Each of a lamp's two arm joints has a hollow barrel whose outer end is left open so that the wires can be drawn in. Once they are through, the hole has to be closed for good, by hand, from outside. It is in plain view, at eye level when someone is reading.

The barrel is 14 mm across with a 0.2 mm chamfer, and its hole is 8 mm in diameter and 10.5 deep. Measured from the barrel's end face, the arm tube's 7.1 mm socket breaks into the hole from the side, centred 7 mm down. The wires, in a 4.5 mm sleeve, turn there and must not be pinched. Nothing pulls on the part except curious fingers. Two per lamp, 40,000 a year.

A press fit closes the hole in one push and needs no thread or tool mark on the visible face. The shank is 8.04 mm over its straight knurl, 0.04 more than the hole, and has a 0.4 mm lead-in chamfer. It is 3 mm long. The tube's socket begins 7 − 3.55 = 3.45 mm down, so the shank stops before it and stays clear of the wires.

The head is 14 mm across, flush with the barrel, and 1.8 mm thick with its outer edge rounded to 0.4.

Cold heading suits 40,000 plain round pieces a year. The head holds as much metal as 5.5 mm of 8 mm wire, well under one diameter, so one blow upsets it from ductile C10C steel. The knurl follows, then tumbling and nickel plate for a satin face.

The model, in FreeCAD:

```python
"""End cap."""

import FreeCAD as App
import Part
from FreeCAD import Vector

OUTER_D = 14
CAP_T = 1.8
EDGE = 0.4
CHAMBER_D = 8
END_CAP_L = 3
GRIP = 0.04


def cap(shank_d, length):
    head = Part.makeCylinder(OUTER_D / 2, CAP_T)
    rim = [e for e in head.Edges if e.CenterOfMass.z > CAP_T - 0.01]
    head = head.makeFillet(EDGE, rim)
    shank = Part.makeCylinder(shank_d / 2, length, Vector(0, 0, 0), Vector(0, 0, -1))
    return head.fuse(shank).removeSplitter()


plug = cap(CHAMBER_D + GRIP, END_CAP_L)  # straight knurl, drawn plain
tip = [e for e in plug.Edges if e.CenterOfMass.z < -END_CAP_L + 0.01]
result = plug.makeChamfer(EDGE, tip)
Part.show(result)
```
